This plate is the floor of a quadcopter's body. Datum: its upper face at the middle of the rotor pattern; x left, y aft, in mm.
- Four arms lie on it. Their axes start at (0, ±7), 41° to x. Support them to 74 along, from 7 on the axis's side nearer y 0 to 13.5 on the other.
- M3 screws pass up through it at (±19, ±36), (±17, −107), (±13, 116) and (±15.25, 69.75 and 100.25). The last four hold a 37 square transmitter that needs air from below.
- It holds M3 threads for screws from above at (±44.0, ±56.9) and (±28.5, ±29.1), and from below at (±7, ±24.5).
- A key must reach screws at (±15.25, ±15.25).
- A servo, 12.2 × 22.8, rises through it at (0, −2.2), and a socket, 10.4 × 5, passes down at (0, 55.5).
- A buzzer is glued on at (−11, −62).
- Loads: 38 N up, 212 along each arm; 37 N down from the belly screws.
- 5,000 a year.

The plate has to spread four arm roots and carry a hanging load, yet stay light. I rout it from 3 mm 6061-T6 sheet and anodise it.

The outline is a body 46 mm wide at the nose, with four lobes, which follow the arms to 74 mm and end there. Threads cut in 3 mm of aluminium would be short, so twelve holes of 4.2 mm take steel press nuts. The other screw holes are 3.2 mm, and four of 5 mm let the key through.

A 20 × 30 mm window clears the servo, a 12.5 × 6.5 mm slot clears the socket, and a 22 × 38 mm window gives the transmitter air. Windows of 17 × 12 mm at the arm roots take out weight. Under the nose I use two pockets 2 mm deep instead, because the buzzer needs a closed floor to stick to. Both pockets open downward, so one side takes all the pocketing.

CAD program (CadQuery, mm):

```python
"""Bottom plate. Its underside lies at z = 0, so the brief's datum, the upper face, is at z = 3."""

import math
import cadquery as cq

CORNERS = ((1, -1), (-1, -1), (-1, 1), (1, 1))  # front left, front right, rear right, rear left
M3_CLEAR = 3.2
PRESS_NUT_HOLE = 4.2
ARM_ANGLE = 41
ARM_START = 7
ARM_W = 14
ROOT_WIDE = 13.5
ROOT_END = 74
ROOT_OUT = 44
PLATE_T = 3
BODY_HALF, WAIST_HALF = 23, 28
NOSE_POST, MID_POST, TAIL_POST = (17, -107), (19, 36), (13, 116)
CLAMP_AT = 66
CLAMP_SCREW = 8.8
ARM_SCREW = (36, -2)
ROOT_WINDOW_AT, ROOT_WINDOW, POCKET_DEPTH = (50, 2.8), (17, 12, 3.5), 2  # against the plate's weight
MIDDLE_WINDOW = (20, 30, 6)
STACK = 30.5  # standard board pattern
VTX_Y = 85
BAY_Y = 55.5
SERVO_SOCKET_WAY = (12.5, 6.5, 1.7)
HOLDER_SCREWS = [(7, -24.5), (-7, -24.5), (7, 24.5), (-7, 24.5)]


def sin(degrees):
    return math.sin(math.radians(degrees))


def cos(degrees):
    return math.cos(math.radians(degrees))


def on_arm(along, across=0):
    """A place on the rear left arm, in the frame's x and y."""
    return along * cos(ARM_ANGLE) - across * sin(ARM_ANGLE), ARM_START + along * sin(ARM_ANGLE) + across * cos(ARM_ANGLE)


def four(x, y):
    return [(sx * x, sy * y) for sx, sy in CORNERS]


def pair(x, y):
    return [(x, y), (-x, y)]


def both_sides(half):
    """An outline from its left half."""
    return half + [(-x, *rest) for x, *rest in reversed(half) if x]


def outline(corners):
    """A closed wire through (x, y, corner radius)."""
    points, bends = [cq.Vector(x, y) for x, y, _ in corners], []
    for k, (here, (_, _, radius)) in enumerate(zip(points, corners)):
        back, on = (points[k - 1] - here).normalized(), (points[(k + 1) % len(points)] - here).normalized()
        half = back.getAngle(on) / 2
        run = radius / math.tan(half)
        middle = here + (back + on).normalized() * (radius / math.sin(half) - radius)
        bends.append((here + back * run, middle, here + on * run))
    last = bends[-1][2]
    path = cq.Workplane("XY").moveTo(last.x, last.y)
    for start, middle, end in bends:
        path = path.lineTo(start.x, start.y).threePointArc((middle.x, middle.y), (end.x, end.y))
    return path.close()


def rounded(width, height, radius, depth=PLATE_T):
    """A cutter with rounded corners, standing on z = 0."""
    return cq.Workplane("XY").box(width, height, depth, centered=(True, True, False)).edges("|Z").fillet(radius)


MID_POSTS, END_POSTS = four(*MID_POST), pair(*NOSE_POST) + pair(*TAIL_POST)
CLAMP_SCREWS, ARM_SCREWS = four(*on_arm(CLAMP_AT, CLAMP_SCREW)), four(*on_arm(*ARM_SCREW))
STACK_SCREWS = four(STACK / 2, STACK / 2)
VTX_SCREWS = [(x, VTX_Y + y) for x, y in STACK_SCREWS]
ROOT_WINDOWS = four(*on_arm(*ROOT_WINDOW_AT))
ROOT_CORNER = (ROOT_OUT - ARM_START - ROOT_WIDE * cos(ARM_ANGLE)) / sin(ARM_ANGLE)  # along the arm, where its outer edge meets the root's
WAIST_CORNER = (WAIST_HALF - ARM_W / 2 * sin(ARM_ANGLE)) / cos(ARM_ANGLE)
LOBE = [(*on_arm(WAIST_CORNER, -ARM_W / 2), 8), (*on_arm(ROOT_END, -ARM_W / 2), 2), (*on_arm(ROOT_END, ROOT_WIDE), 3), (*on_arm(ROOT_CORNER, ROOT_WIDE), 4)]
FRONT_LOBE = [(x, -y, r) for x, y, r in reversed(LOBE)]

nose = [(0, -115, 20), (11, -120, 3), (BODY_HALF, -110, 4)]
tail = [(21, 104, 20), (17, 132, 4), (0, 129, 20)]
plate = (
    outline(both_sides(nose + FRONT_LOBE + LOBE + tail))
    .extrude(PLATE_T)
    .cut(rounded(22, 38, 6).translate((0, VTX_Y + 2, 0)))  # air for the transmitter
    .cut(rounded(15, 15, 4).translate((0, TAIL_POST[1] + 1, 0)))
    .cut(rounded(*MIDDLE_WINDOW))
    .cut(rounded(*SERVO_SOCKET_WAY).translate((0, BAY_Y, 0)))
)
for x, y in ROOT_WINDOWS:
    angle = math.copysign(ARM_ANGLE, x * y)
    plate = plate.cut(rounded(*ROOT_WINDOW).rotate((0, 0, 0), (0, 0, 1), angle).translate((x, y, 0)))
for x, y in pair(10, -74):  # pockets under the nose
    plate = plate.cut(rounded(18, 54, 3.5, POCKET_DEPTH).translate((x, y, 0)))

result = (
    plate.faces(">Z")
    .workplane(origin=(0, 0, 0))
    .pushPoints(MID_POSTS + END_POSTS + VTX_SCREWS)
    .hole(M3_CLEAR)
    .pushPoints(CLAMP_SCREWS + ARM_SCREWS + HOLDER_SCREWS)
    .hole(PRESS_NUT_HOLE)
    .pushPoints(STACK_SCREWS)
    .hole(5)  # a key reaches the stack screws
)
```
